This part closes the greased end of a reducer on the side of a robot's wrist, where sparks and fixtures hit it.

Datum: the wrist casting's flat outer face, Ø190 mm.
- Opening: Ø126 mm, to be centred on.
- Threads: four M5 on a Ø155 circle, at 30°, 120°, 210° and 300°. Twelve reducer screws on the same circle, at 15° and every 30° from there, sit in Ø14 mm pockets with their heads 1 mm below the face.
- The reducer's turning end, Ø122 mm, comes to 7 mm below the face and must not be touched.
- Old grease must be able to leave here through an M10 × 1 port with a plug, away from the centre.
- The joint is sealed with liquid gasket.
- No load but knocks.
- 1,000 a year.

A round lid with a centring edge is lathe work, and 6061-T6 keeps weight off the wrist. I turn it and then drill and tap it.

The rim is Ø176 mm and 6 mm thick. It covers the pockets of the reducer's screws, and inside them leaves an unbroken ring 7.5 mm wide for the gasket. A spigot of Ø125.94 mm goes 4 mm into the opening, which leaves 3 mm to the turning end. Inside the spigot the cap is hollowed 4 mm above the face, so grease can spread to the port.

The middle is 14 mm thick, which stands knocks and gives the port 8 mm of thread. The port sits 44 mm off centre. The outside slopes from the rim to the raised middle, so fixtures slide off. The four screws sit in pockets cut into that slope, with their heads on the 6 mm rim.

The model, in CadQuery:

```python
"""Bend cap."""

import math
import cadquery as cq


def polar(radius, angle):
    return radius * math.cos(math.radians(angle)), radius * math.sin(math.radians(angle))


CLEAR, SINK = 5.5, 9.5  # M5: ISO 4762 heads, ISO 273 holes
LEAD = 0.5
PORT, PORT_CORE = 10, 9  # M10 x 1 grease and water ports
TOP = 18
CAP_PROFILE = [
    (0, 4), (56, 4), (56, -4), (62.97 - LEAD, -4), (62.97, -4 + LEAD),
    (62.97, 0), (88, 0), (88, 6), (73, TOP), (0, TOP),
]
CAP_PORT = polar(44, -20)

cap = cq.Workplane("XZ").polyline(CAP_PROFILE).close().revolve(360, (0, 0), (0, 1))

top = cq.Workplane("XY", origin=(0, 0, TOP))

# Screw holes whose heads bear at z = 6
cap = cap.copyWorkplane(top).polarArray(155 / 2, 30, 360, 4).cboreHole(CLEAR, SINK, TOP - 6)

# An M10 x 1 port, threaded down to z = 5
cap = cap.copyWorkplane(top).pushPoints([CAP_PORT]).cboreHole(PORT_CORE, PORT, TOP - 5)

result = cap
```
